This arm carries a column of four suction pads on a glass lifter. Its middle is the datum. A 203 mm square plate, 6 mm thick, is welded there and bolts to the frame. Two pads are fixed to the arm itself, 157 mm either side. Two more, at 470 mm, ride on removable extensions.

Each extension has a tongue of 44.45 mm square tube that must slide 130 mm into the arm's end and be held by a 12.7 mm pin at 260 mm. The inner pads reach out to 309 mm, and the outer ones begin at 317 mm, so the split belongs about there.

Each pad pulls with 780 N, along the arm or across it, depending on how the frame is turned. Outdoor work; 120 a year. Our tumbler stops at 300 mm.

The extension's tongue decides the tube. Telescoping tube of 50.8 mm square with a 2.7 mm wall is 45.4 mm inside, so the tongue slides in with 0.95 mm of play and needs no machined socket. The inside seam must be cut flush, or the tongue would catch on it.

The arm is 616 mm long, so each end falls at 308 mm, next to the gap between inner and outer pads. A 13 mm hole crosses both walls at 260 mm for the pin.

Bending is worst with the arm level, at the edge of the middle plate: 780 × 0.369 + 780 × 0.056 = 331 N·m. On about 7.6 cm³ that is near 44 MPa, low for S355. The pieces are sawn square and drilled in a jig. At this length they cannot be tumbled, so the end edges are brushed to 0.2 mm.

The model, in CadQuery:

```python
"""Pad arm."""

import cadquery as cq

BRUSHED_EDGE = 0.2  # the break on open cut edges of pieces that are too large to tumble
ARM = 50.8
ARM_HALF = 308
SOCKET_WALL = 2.7
HITCH_Z = 260
HITCH_BORE = 13

bore = ARM - 2 * SOCKET_WALL
inside = cq.Workplane("XY").box(bore, bore, 2 * ARM_HALF + 2).edges("|Z").fillet(SOCKET_WALL)
hitch_holes = (
    cq.Workplane("YZ")
    .pushPoints([(0, -HITCH_Z), (0, HITCH_Z)])
    .circle(HITCH_BORE / 2)
    .extrude(ARM / 2 + 1, both=True)
)

result = (
    cq.Workplane("XY")
    .box(ARM, ARM, 2 * ARM_HALF)
    .edges("|Z")
    .fillet(2 * SOCKET_WALL)
    .faces("|Z")
    .edges()
    .fillet(BRUSHED_EDGE)
    .cut(inside)
    .cut(hitch_holes)
)
```
